In a wafer probe station's stage the deck carries the chuck's fine slide, ±12.5 mm along x, and stands by two cheeks on a floating air plate. From the middle of its underside (x right, y back): the cheeks lie at y ±75, M4 screws at x ±12, ±36, 6 up; a leaf, 54 x 146 x 0.5, is screwed on at x ±21, y ±66, and ties it to a rail block, 51 x 50, without touching it; on that block four 7 mm posts at x ±7.5, y ±14.5 hold springs, 10.5 across, 5 to 18 up, pressing down with 52 N each; handle and valves hang at x ±60; two roller ways lie 16 up, backs at y ±29, and the slide's tongue, at x 32 to 42, meets a spring 6.5 across, 17.5 up. The load is 360 N; 60 a year, clean and dry.

The deck is a bridge between two cheeks 150 mm apart. As a plain plate of 120 x 16 mm it bends FL³/48EI = 0.009 mm under 360 N, little enough for the slide on top. It is milled from 6061.

A ridge 58 mm wide and 7.5 mm high runs along the top. The ways lie against its flanks, which are cut in one set-up with their seats, so the ways are parallel.

Underneath, a recess 2 mm deep and 72 x 116 mm keeps the deck off the rail block and leaves the leaf free to bend. The leaf's ends lie in a seat 0.5 mm deep.

Four bores of 12 mm go down from the top and leave a 3 mm floor for the springs. The posts pass it through 8 mm holes, with 0.5 mm all round, so the deck can rise.

The tongue runs in a pocket 35 mm long, its own 10 mm plus 25 mm of travel, whose ends stop it. A 6.8 mm bore, gun drilled from the left, guides its spring.

CAD program (build123d, mm):

```python
"""Deck."""

import itertools
from build123d import *

UP = (0, 0, 1)
DOWN = (0, 0, -1)
LEFT = (-1, 0, 0)
RIGHT = (1, 0, 0)
HERE = Location()
CUT = Mode.SUBTRACT
SIDES = (-1, 1)


def pm(half, about=0):
    return (about - half, about + half)


def grid(xs, ys, zs):
    return list(itertools.product(*(v if isinstance(v, (tuple, list, range)) else (v,) for v in (xs, ys, zs))))


def facing(at, way, x_dir=None):
    return Plane(origin=at, x_dir=x_dir, z_dir=way).location


METRIC = {2: (0.4, 2.4, 3.8, 4.3, 1.5), 3: (0.5, 3.4, 5.5, 6.2, 2.5), 4: (0.7, 4.5, 7, 8, 3), 5: (0.8, 5.5, 8.5, 9.5, 4),
          6: (1, 6.6, 10, 11, 5), 8: (1.25, 9, 13, 14.5, 6), 10: (1.5, 11, 16, 18, 8), 12: (1.75, 13.5, 18, 20, 10)}
GRIP = 0.02
DOWEL, DOWEL_PROUD, DATUM_PIN, DATUM_PROUD = (4, 12), 5, (4, 8), 2  # a dowel, a pin that a rail lies against, and how far they stand out
DOWEL_SEAT, DATUM_SEAT = ((d - GRIP, length - proud + 1) for (d, length), proud in ((DOWEL, DOWEL_PROUD), (DATUM_PIN, DATUM_PROUD)))
CORD_CLIP_THREAD = 8
FOOT_H = 50
BASE_T = 20
BASE_TOP = FOOT_H + BASE_T
BLOCK_H = 17
BLOCK_ALONG = 7.5
BLOCK_ACROSS = 14.5
BAR_Z = BASE_TOP + BLOCK_H
BAR_T = 6
STAGE_HALF = 60
CARRIAGE_HALF = 75
DECK_Z, DECK_T = BAR_Z + BAR_T + BLOCK_H, 16
LEAF_W = 54
LEAF_T = 0.5
LEAF_SCREWS = grid(pm(21), pm(66), 0)
LEAF_ROOM = (pm(36), pm(58), (0, 2))
DECK_POSTS, DECK_POST_D, DECK_POST_H, DECK_POST_FLANGE = grid(pm(BLOCK_ALONG), pm(BLOCK_ACROSS), 0), 7, 19, (11, 1.5)
DECK_SPRING, DECK_SPRING_BORE = (10.5, 1.4, 13), 12
DECK_SPRING_Z = LEAF_T + DECK_POST_H - DECK_POST_FLANGE[1] - DECK_SPRING[2]
DECK_CLIP_AT = (48, 68)
CHEEK_SCREWS_X = (-36, -12, 12, 36)
CHEEK_SCREWS_Z = (78, 116)
FLANGE_SCREWS_Y = (-40, -29)
FLANGE_DOWELS_Y = (-64, -50)
FLANGE_SCREWS_Z = 118
FINE_TRAVEL, FINE_T, FINE_GAP = 12.5, 8, 8.5
WAY_Y = 38
WAY_W = 9
WAY_HOLES = (-37.5, -12.5, 12.5, 37.5)
WAY_HOLE_OFFSET = 5.5
TONGUE_X = (32, 42)
TONGUE_Z = -1.5
FINE_SPRING_Z = 1.5
FINE_SPRING_PLUG = (8, 8)
FINE_LOCK_X = -40
LOCK_ANGLE_SCREWS = grid(pm(12), -9, 0)
FINE_LOCK_SEATS = [Location((FINE_LOCK_X, STAGE_HALF, 0), 180), Pos(0, -STAGE_HALF)]  # on the X and the Y slide
BRACKET_SCREWS = grid(STAGE_HALF, pm(14), -FINE_T / 2)
FINE_SPRING_BORE = ([(-STAGE_HALF, 0, FINE_SPRING_Z)], LEFT, 6.8, STAGE_HALF + TONGUE_X[0] - FINE_TRAVEL + 3)


def prism(axis, outline, span, mode=Mode.ADD, on=HERE):
    """Extrudes an outline along an axis. Corners are (y, z), (x, z) or (x, y); a third number rounds the corner."""
    plane = {"X": Plane.YZ.offset(min(span)), "Y": Plane.XZ.offset(-max(span)), "Z": Plane.XY.offset(min(span))}[axis]
    plane = Plane(on * plane.location)
    with BuildSketch(plane) as sketch:
        Polygon(*[corner[:2] for corner in outline], align=None)
        for u, v, r in (corner for corner in outline if corner[2:] and corner[2]):
            fillet(sketch.vertices().sort_by_distance((u, v, 0))[0], r)
    extrude(sketch.sketch, max(span) - min(span), dir=plane.z_dir, mode=mode)


def oblong(us, vs, r=0):
    return [(us[0], vs[0], r), (us[1], vs[0], r), (us[1], vs[1], r), (us[0], vs[1], r)]


def block(xs, ys, zs, r=0, mode=Mode.ADD, on=HERE):
    prism("Z", oblong(xs, ys, r), zs, mode, on)


def drill(mouths, out, d, depth, on=HERE):
    with Locations([on * facing(mouth, out) for mouth in mouths]):
        Cylinder(d / 2, depth, align=(Align.CENTER, Align.CENTER, Align.MAX), mode=CUT)


def tap(mouths, out, m, depth, on=HERE, pitch=None):
    """Blind threads: the core hole runs three pitches further."""
    pitch = pitch or METRIC[m][0]
    drill(mouths, out, round(m - pitch + 0.01, 1), depth + 3 * pitch, on)
    drill(mouths, out, m, depth, on)


def at_height(points, z):
    return [(x, y, z) for x, y, *_ in points]


def slide_bed(on, thickness):
    """On top of a plate: the ridge that the inner ways lie against, with the spring's bore and the tongue's stops."""
    top, (mouths, out, _, _), (plug, length) = FINE_GAP - 1, FINE_SPRING_BORE, FINE_SPRING_PLUG
    block(pm(STAGE_HALF), pm(WAY_Y - WAY_W), (0, top), on=on)
    block((TONGUE_X[0] - FINE_TRAVEL, TONGUE_X[1] + FINE_TRAVEL), pm(7), (TONGUE_Z - 1, top), 3, CUT, on)
    drill(*FINE_SPRING_BORE, on)
    drill(mouths, out, plug, length + 2, on)
    (tap if thickness > FINE_T else drill)(grid(WAY_HOLES, pm(WAY_Y - WAY_HOLE_OFFSET), 0), UP, 3, FINE_T, on)
    tap(BRACKET_SCREWS, RIGHT, 3, 10, on)


with BuildPart() as part:
    block(pm(STAGE_HALF), pm(CARRIAGE_HALF), (0, DECK_T))
    slide_bed(Pos(0, 0, DECK_T), DECK_T)
    block(pm(LEAF_W / 2 + 0.5), pm(CARRIAGE_HALF), (0, LEAF_T), mode=CUT)
    block(*LEAF_ROOM, 7.5, CUT)
    tap(at_height(LEAF_SCREWS, LEAF_T), DOWN, 4, 9)
    drill(DECK_POSTS, DOWN, DECK_POST_D + 1, DECK_T)
    drill(at_height(DECK_POSTS, DECK_SPRING_Z), DOWN, DECK_SPRING_BORE, DECK_T + FINE_GAP)
    tap(LOCK_ANGLE_SCREWS, UP, 3, 6.5, Pos(Z=DECK_T) * FINE_LOCK_SEATS[0])
    tap([(*DECK_CLIP_AT, DECK_T)], UP, 4, CORD_CLIP_THREAD)
    for side in SIDES:
        tap(grid(CHEEK_SCREWS_X, side * CARRIAGE_HALF, CHEEK_SCREWS_Z[1] - DECK_Z), (0, side, 0), 4, 10)
        tap(grid(side * STAGE_HALF, FLANGE_SCREWS_Y, FLANGE_SCREWS_Z - DECK_Z), (side, 0, 0), 4, 10)
        drill(grid(side * STAGE_HALF, FLANGE_DOWELS_Y, FLANGE_SCREWS_Z - DECK_Z), (side, 0, 0), *DOWEL_SEAT)

result = part.part
```
